We need the piece that closes the front of an outdoor robot's body, 100 a year, against rain, mud and knocks. Measure x forward from the end of the tub and z up from its underside. The tub is a channel of 4 mm sheet, 348 mm wide and 152 high, with 8 mm outer bends. Its floor runs on to x = 17 over y = ±150, with M4 holes at x = 9, y = ±45 and ±135; its walls have M4 holes at x = -10, z = 73 and 133.

A top frame lands at z = 152. It reaches x = 62 with corners cut 35 x 16, and its M4 screws come down at (55, 0) and (35.4, ±162.4). A removable panel, 5 thick, 67 high and 164 to 175 wide, is centred at z = 50 with its face at x = 19 and two M5 screws 82 apart. A 330 mm tyre turns about x = -25, z = 31, 15 mm outside each wall.

At 100 a year a mould does not pay, so I print it in PETG, standing on its top face. The chin, which slopes back from x = 62 to 19 over the lowest 35 mm, then leans inward as it grows and needs no support. The floor of the hollow behind the brow does need it: 256 x 46 mm, it starts 40 mm above the bed. So do the sill of the middle window, which spans 68 mm, and the lip below the panel, which juts out 5 mm over the panel's seat. The outer sills and the floors of the cheek hollows span only 30 mm and can be bridged. The support comes out through the open top, back and front.

Two tongues, 20 long and 9 thick, reach inside the tub's walls with 0.2 mm of play. They and a 4 mm rebate over the floor's lap have holes for threaded inserts, because screws cut straight into plastic wear out with repeated service. The top frame's screws pull on steel nuts in slots 4.8 mm under the top face. The nuts are tapped plates, 13 x 11.5 and 4 thick, which cannot turn in the 12 mm slots; a common M4 nut would spin there.

Behind the panel are three windows. The two 14 mm posts between them carry the panel's inserts, and a groove round the windows takes a gasket. The sides are scooped next to the tyres. Hollows behind the brow and in the cheeks take about 0.78 litre out of the print.

The model, in CadQuery:

```python
"""Fascia. The nose of the tub. The origin is the middle of the tub's end, at its underside."""

import math
import cadquery as cq

TYRE_R = 165
WHEELBASE = 450
AXLE_X = WHEELBASE / 2
BELLY = 134
SEAM = 286
NOSE_X, SIDE_Y = 312, 174
CORNER_X, CORNER_Y = 35, 16  # the cut corners
CHIN_Z, CHEEK_Y, CORNER_FLARE = 169, 164, 5
SCOOP_R = 112  # room for the wheel in the fascia's side
RECESS_X = 269
RECESS_MOUTH, RECESS_BACK = (115, 240, 9), (104, 228, 7)  # half width at the top, top, corner radius
RECESS_SPLAY = 4.5
PANEL_Z, PANEL_H, PANEL_HALF, PANEL_R, PANEL_SCREW_Y, PANEL_GAP = 184, 67, 82, 10, 41, 0.5
PLATE_T = 5  # thickness of the panel
TUB_X, TUB_T, TUB_BEND = 250, 4, 4  # folded middle with printed ends
WALL_Y = SIDE_Y - TUB_T
SLIP = 0.2  # play of the tongues in the tub
TONGUE_L, TONGUE_T, TONGUE_Z = 20, 9, 195
TONGUE_SCREWS = [(TUB_X - TONGUE_L / 2, z) for z in (207, 267)]
LAP_L, LAP_Y = 17, 150  # the floor laps under each fascia, bedded in sealant
LAP_SCREWS = [(TUB_X + 9, y) for y in (-135, -45, 45, 135)]
BROW_ROOM, CHEEK_ROOM = (296, 150, 246), (305, 128, 157, 175)  # hollows of the fascia
MULLION_W, WINDOW_LAND = 14, 9
SCREW_INSET = 7
CORNER_SCREW_RUN = 26  # along the cut corner, from the nose
SLOT_W, SLOT_H, SLOT_DROP = 12, 4.5, 4.8  # whole layers of the printed fascia
NUT_L = 13
FOAM_ROOM = 2
GASKET_W = 5
CLEAR = {3: 3.4, 4: 4.5, 5: 5.5, 6: 6.6, 8: 9}
INSERT_L = 8
ON_BASE = (True, True, False)
SIDES = (-1, 1)


def tan(degrees):
    return math.tan(math.radians(degrees))


def outline(corners, radius, rounded=None):
    """A sketch through corners (u, v), with the selected ones (or all) rounded."""
    return cq.Sketch().polygon([*corners, corners[0]]).vertices(rounded).fillet(radius).reset()


def mirrored(corners):
    """Corners on one side of u = 0, followed by their mirror images."""
    return [*corners, *[(-u, v) for u, v in reversed(corners)]]


def panel_outline(inset):
    """The outline of an access panel, drawn in by inset."""
    h, r = PANEL_H / 2 - inset, max(PANEL_R - inset, 2)
    half = PANEL_HALF + PANEL_H / 2 * tan(RECESS_SPLAY) - inset
    return outline(mirrored([(half + h * tan(RECESS_SPLAY), -h), (half - h * tan(RECESS_SPLAY), h)]), r)


CORNER_ANGLE = math.degrees(math.atan2(CORNER_Y, CORNER_X))
CORNER_SCREW = (
    cq.Location((NOSE_X, SIDE_Y - CORNER_Y, 0), (0, 0, 1), -CORNER_ANGLE)
    * cq.Location((-CORNER_SCREW_RUN, -SCREW_INSET, 0))
).toTuple()[0]
END_SCREWS = [
    (NOSE_X - SCREW_INSET, 0, 0),
    *[(CORNER_SCREW[0], s * CORNER_SCREW[1], s * (90 - CORNER_ANGLE)) for s in SIDES],
]
SLOT_Z = SEAM - SLOT_DROP - SLOT_H / 2

h, nose, back, axle = SEAM - BELLY, NOSE_X - TUB_X, RECESS_X - TUB_X, (AXLE_X - TUB_X, TYRE_R - BELLY)
seat = cq.Plane.YZ(origin=(back - PLATE_T, 0, PANEL_Z - BELLY))


def recess(half, top, r):
    return outline(mirrored([(half + (top - BELLY + 1) * tan(RECESS_SPLAY), -1), (half, top - BELLY)]), r, ">Y")


fascia = (
    cq.Workplane("XZ")
    .polyline([(0, 0), (back, 0), (nose, CHIN_Z - BELLY), (nose, h), (0, h)])
    .close()
    .extrude(SIDE_Y, both=True)
)
section = outline(mirrored([(SIDE_Y, 0), (SIDE_Y, h)]), TUB_BEND + TUB_T, "<Y")
fascia = fascia.intersect(cq.Workplane("YZ").placeSketch(section).extrude(nose))

for s in SIDES:
    # Cut corner, which flares downward
    corner = cq.Plane(
        origin=(nose, s * (SIDE_Y - CORNER_Y), h),
        xDir=(-CORNER_X, s * CORNER_Y, 0),
        normal=(CORNER_Y, s * CORNER_X, CORNER_X * tan(CORNER_FLARE)),
    )
    fascia = fascia.cut(cq.Workplane(corner).rect(1000, 1000).extrude(100))
    # Scoop for the wheel
    wheel = cq.Workplane("XZ", origin=(axle[0], 0, axle[1])).circle(SCOOP_R).extrude(SIDE_Y, both=True)
    scoop = (
        cq.Workplane("XY")
        .polyline([(0, s * SIDE_Y), (nose, s * CHEEK_Y), (nose, s * SIDE_Y)])
        .close()
        .extrude(h)
        .intersect(wheel)
    )
    fascia = fascia.cut(scoop)

fascia = fascia.cut(
    cq.Workplane("YZ", origin=(back, 0, 0))
    .placeSketch(recess(*RECESS_BACK), recess(*RECESS_MOUTH).moved(cq.Location((0, 0, nose - back))))
    .loft(ruled=True)
)

# Hollows behind the brow and in the cheeks
fascia = fascia.cut(
    cq.Workplane("XY", origin=(0, 0, BROW_ROOM[2] - BELLY))
    .box(2 * (BROW_ROOM[0] - TUB_X), 2 * BROW_ROOM[1], h, centered=ON_BASE)
)
fascia = fascia.cut(
    cq.Workplane("XY", origin=(0, 0, CHEEK_ROOM[3] - BELLY))
    .pushPoints([(0, s * (CHEEK_ROOM[1] + CHEEK_ROOM[2]) / 2) for s in SIDES])
    .box(
        2 * (CHEEK_ROOM[0] - TUB_X),
        CHEEK_ROOM[2] - CHEEK_ROOM[1],
        BROW_ROOM[2] - CHEEK_ROOM[3],
        centered=ON_BASE,
    )
)

# Seat of the panel, gasket groove, and three windows between two mullions
panel_screws = [(s * PANEL_SCREW_Y, 0) for s in SIDES]
fascia = fascia.cut(cq.Workplane(seat).placeSketch(panel_outline(-PANEL_GAP)).extrude(PLATE_T))
groove = (
    cq.Workplane(seat)
    .placeSketch(panel_outline(1))
    .extrude(-FOAM_ROOM)
    .cut(cq.Workplane(seat).placeSketch(panel_outline(2 + GASKET_W)).extrude(-FOAM_ROOM))
)
fascia = fascia.cut(groove)
mullions = cq.Workplane(seat).pushPoints(panel_screws).rect(MULLION_W, PANEL_H).extrude(-back)
windows = cq.Workplane(seat).placeSketch(panel_outline(WINDOW_LAND)).extrude(-back).cut(mullions)
fascia = fascia.cut(windows)
fascia = fascia.cut(cq.Workplane(seat).pushPoints(panel_screws).circle(3).extrude(-back))

# Tongues that reach into the tub, with holes for M4 inserts
fascia = fascia.union(
    cq.Workplane("XY", origin=(0, 0, TONGUE_Z - BELLY))
    .pushPoints([(-TONGUE_L / 2, s * (WALL_Y - SLIP - TONGUE_T / 2)) for s in SIDES])
    .box(TONGUE_L, TONGUE_T, SEAM - TONGUE_Z, centered=ON_BASE)
)
fascia = fascia.cut(
    cq.Workplane("XZ")
    .pushPoints([(x - TUB_X, z - BELLY) for x, z in TONGUE_SCREWS])
    .circle(2.5)
    .extrude(WALL_Y, both=True)
)

# Rebate for the floor's lap, with holes for M4 inserts
fascia = fascia.cut(
    cq.Workplane("XY").box(2 * (LAP_L + 2 * SLIP), 2 * (LAP_Y + 2 * SLIP), TUB_T, centered=ON_BASE)
)
fascia = fascia.cut(
    cq.Workplane("XY", origin=(0, 0, TUB_T))
    .pushPoints([(x - TUB_X, y) for x, y in LAP_SCREWS])
    .circle(2.5)
    .extrude(INSERT_L + 1)
)

# Screws of the top frame and the slots for their nuts
for x, y, angle in END_SCREWS:
    place = cq.Plane(
        origin=(x - TUB_X, y, SLOT_Z - BELLY),
        xDir=(math.cos(math.radians(angle)), math.sin(math.radians(angle)), 0),
        normal=(0, 0, 1),
    )
    fascia = fascia.cut(
        cq.Workplane(place).center(SCREW_INSET / 2, 0).box(NUT_L + SCREW_INSET, SLOT_W, SLOT_H)
    )
    fascia = fascia.cut(cq.Workplane(place).circle(CLEAR[4] / 2).extrude(SEAM - SLOT_Z, both=True))

result = fascia
```
